We need an insulator between the copper and the iron in each slot of a stepper's stator, 160,000 a year.

The slot lies between two poles 45° apart. Each pole is 9 mm wide. From the motor's axis, the back of the pole shoe is at 27.2 mm and the flat yoke faces are at 37.5 mm. A 2 x 2 mm haunch at 45° joins shoe and pole. The mouth between the shoes is 3.3 mm wide, and a winding needle works through it, so it must stay free.

The stack is 114 mm long. An insulating plate 1.4 mm thick lies on each end, with a window of the slot's shape; the wire must not touch iron at that joint. The wire is 1.2 mm enamelled copper at up to 130 V. The stator is dipped in varnish and runs warm, around 100 °C.

The section is the same from end to end, so the liner is a PET extrusion cut to length. PET withstands the varnish and the heat, and 0.5 mm of it is ample for 130 V while leaving the channel stiff enough to push in.

Its outside follows the slot 0.05 mm off the iron, haunches included, so it slides in and still leaves the room to the copper. It is cut to 116.8 mm: the 114 mm stack plus both 1.4 mm plates. The joint between plate and stack is therefore covered.

The channel stays open toward the axis. Its two lips run along the backs of the shoes and stop 9 mm from each pole's centre line, about 0.5 mm short of the shoe's tip, so the needle's way is clear. The corner in the middle of the yoke is rounded to 2.5 mm inside and the others to 0.3 mm.

CAD program (FreeCAD, mm):

```python
"""Slot liner. A thin channel, which stands out of the stack through both end insulators."""

import math
import FreeCAD as App
import Part
from FreeCAD import Vector

SHEET_T = 0.5
STATOR_SHEETS = 228
STACK_L = SHEET_T * STATOR_SHEETS
POLES, POLE_W, SHOE_BACK, YOKE = 8, 9, 27.2, 37.5
HAUNCH = 2  # at 45 degrees between shoe and pole: it leads the outer teeth's flux into the pole
LINER_T, LINER_PLAY, LINER_LIP, LINER_R, LINER_YOKE_R = 0.5, 0.05, 9, 0.3, 2.5
LINED = LINER_PLAY + LINER_T
PLATE_T = 1.4


def turned(point, angle):
    c, s = math.cos(math.radians(angle)), math.sin(math.radians(angle))
    return (point[0] * c - point[1] * s, point[0] * s + point[1] * c, *point[2:])


def outline(corners, z=0):
    """A face at height z from corners (x, y, radius)."""
    points = [Vector(x, y, z) for x, y, radius in corners]
    bends = []
    for i, point in enumerate(points):
        radius = corners[i][2]
        if not radius:
            bends.append((point, point, point))
            continue
        back = (points[i - 1] - point).normalize()
        ahead = (points[(i + 1) % len(points)] - point).normalize()
        half = back.getAngle(ahead) / 2
        start = point + back * (radius / math.tan(half))
        middle = point + (back + ahead).normalize() * (radius / math.sin(half) - radius)
        end = point + ahead * (radius / math.tan(half))
        bends.append((start, middle, end))
    edges = []
    for i, (start, middle, end) in enumerate(bends):
        edges.append(Part.LineSegment(bends[i - 1][2], start).toShape())
        if corners[i][2]:
            edges.append(Part.Arc(start, middle, end).toShape())
    return Part.Face(Part.Wire(edges))


def slot_corners(inset, lip, radius, yoke_radius):
    """One winding slot, between the pole on +Y and the next one clockwise, from lip to lip; inset: off the iron."""
    half = 180 / POLES
    shoe, pole, yoke = SHOE_BACK + inset, POLE_W / 2 + inset, YOKE - inset
    haunch = HAUNCH - inset * (2 - math.sqrt(2))
    side = [(lip, shoe, 0), (pole + haunch, shoe, radius), (pole, shoe + haunch, radius), (pole, yoke, radius)]
    return side + [(yoke * math.tan(math.radians(half)), yoke, yoke_radius)] + [turned((-x, y, r), -2 * half) for x, y, r in side[::-1]]


LINER_L = STACK_L + 2 * PLATE_T


def liner_section():
    outside = slot_corners(LINER_PLAY, LINER_LIP, LINER_R + LINER_T, LINER_YOKE_R + LINER_T)
    inside = slot_corners(LINED, LINER_LIP, LINER_R, LINER_YOKE_R)
    return outline(outside + inside[::-1], -LINER_L / 2)


result = liner_section().extrude(Vector(0, 0, LINER_L))
Part.show(result)
```
